- Closes one long side of a linear axis above its base, supports the edge of a steel dust strip and carries position sensors. 2,400 a year.
- Measure y from the axis's centre plane, z from its mounting face, x from mid-length.
- Base: ledge at z 21, with a kerb whose outer face is at y 13.6.
- End blocks: 438 apart, with flats at y 13.7 and M3 threads at x ±215, z 28.
- Carriage passing inside: reaches y 13.0 at z 24 to 30, slopes in to y 11.0 at z 34, and has a neck at y 6.8 above z 40.2. Its table starts at z 43.7.
- Bolt heads on the base come in to y 15.25.
- Dust strip: 24 wide, underside at z 43, drawn down by a 2.8 x 1 magnet strip that must not touch it.
- Sensors: M2.5 square nuts, 5 x 5 x 1.6, sliding at z 38.2.
- Dusty workshop air; handling loads only.

Every feature but the two screw holes runs the full length, so this is a 6063-T6 extrusion, sawn and drilled. At 437.4 mm it has 0.3 mm of play at each end and never holds the blocks apart.

The lower wall runs from y 13.7 to 14.9. That leaves 0.7 mm to the carriage and 0.35 mm to the bolt heads. Above z 34.5 the inside steps in to y 11.6, which makes room for the sensor slot.

The slot is 5.4 mm high behind a 2.8 mm mouth. Behind its 0.9 mm lips lie 1.8 mm for the 1.6 mm nut, and 0.9 mm of wall remains at the back.

The roof reaches in to y 7.5, 0.7 mm from the neck, and carries the strip at z 43. A groove 3.2 x 1.2 mm sinks the magnet 0.2 mm below the strip, so it pulls without rubbing.

CAD program (build123d, mm):

```python
"""Side cover."""

from build123d import *

CLEARANCE = {2: 2.2, 2.5: 2.9, 3: 3.4}
RAW_PLAY = 0.3  # beside a sawn end or an extruded face
BASE_L = 438
SAWN_L = BASE_L - 2 * RAW_PLAY
LEDGE_Z = 21
TOP_Z, TOP_HALF, WALL_OUT, WALL_IN = 43, 15.2, 14.9, 13.7
HEAD_Z, HEAD_IN, LIP_Z, OPENING_HALF = 34.5, 11.6, 40.8, 7.5  # inside
SLOT_Z, SLOT_MOUTH, SLOT_H, SLOT_LIP, SLOT_DEPTH = 38.2, 2.8, 5.4, 0.9, 2.7
MAGNET_Y = 10
MAGNET_GROOVE = 3.2
MAGNET_DEPTH = 1.2
SIDE_SCREW_Z = 28
TONGUE_L = 8
UNDER_Z = (Align.CENTER, Align.CENTER, Align.MAX)
SIDE_COVER_SECTION = [
    (WALL_IN, LEDGE_Z, 0.2), (WALL_OUT, LEDGE_Z, 0.4), (WALL_OUT, HEAD_Z - (TOP_HALF - WALL_OUT)), (TOP_HALF, HEAD_Z),
    (TOP_HALF, SLOT_Z - SLOT_MOUTH / 2, 0.3), (TOP_HALF - SLOT_LIP, SLOT_Z - SLOT_MOUTH / 2, 0.3),
    (TOP_HALF - SLOT_LIP, SLOT_Z - SLOT_H / 2, 0.3), (TOP_HALF - SLOT_DEPTH, SLOT_Z - SLOT_H / 2, 0.3),
    (TOP_HALF - SLOT_DEPTH, SLOT_Z + SLOT_H / 2, 0.3), (TOP_HALF - SLOT_LIP, SLOT_Z + SLOT_H / 2, 0.3),
    (TOP_HALF - SLOT_LIP, SLOT_Z + SLOT_MOUTH / 2, 0.3), (TOP_HALF, SLOT_Z + SLOT_MOUTH / 2, 0.3), (TOP_HALF, TOP_Z, 0.8),
    (MAGNET_Y + MAGNET_GROOVE / 2, TOP_Z), (MAGNET_Y + MAGNET_GROOVE / 2, TOP_Z - MAGNET_DEPTH),
    (MAGNET_Y - MAGNET_GROOVE / 2, TOP_Z - MAGNET_DEPTH), (MAGNET_Y - MAGNET_GROOVE / 2, TOP_Z),
    (OPENING_HALF, TOP_Z, 0.4), (OPENING_HALF, LIP_Z, 0.4), (HEAD_IN, LIP_Z, 0.5), (HEAD_IN, HEAD_Z, 0.5), (WALL_IN, HEAD_Z - (WALL_IN - HEAD_IN), 0.5)]
CLAMP_X = BASE_L / 2 - TONGUE_L / 2


def outline(points, plane=Plane.XY):
    """A polygon with rounded corners."""
    with BuildSketch(plane) as sketch:
        Polygon(*(p[:2] for p in points), align=None)
        for u, v, radius in (p for p in points if len(p) == 3):
            fillet(sketch.vertices().sort_by_distance((u, v, 0))[0], radius)
    return sketch.sketch


def along_x(points, start, end, mode=Mode.ADD):
    extrude(outline(points, Plane.YZ.offset(start)), amount=end - start, dir=(1, 0, 0), mode=mode)


def on_y(y, out, points):
    return [Plane((x, y, z), x_dir=(-out, 0, 0), z_dir=(0, out, 0)).location for x, z in points]


def bored(places, d, depth, lead_in=0.0):
    with Locations(*places):
        Cylinder(d / 2, depth, align=UNDER_Z, mode=Mode.SUBTRACT)
        if lead_in:
            Cone(d / 2, d / 2 + lead_in, lead_in, align=UNDER_Z, mode=Mode.SUBTRACT)


with BuildPart() as cover:
    along_x(SIDE_COVER_SECTION, -SAWN_L / 2, SAWN_L / 2)
    bored(on_y(WALL_OUT, 1, [(-CLAMP_X, SIDE_SCREW_Z), (CLAMP_X, SIDE_SCREW_Z)]), CLEARANCE[3], WALL_OUT - WALL_IN)

result = cover.part
```
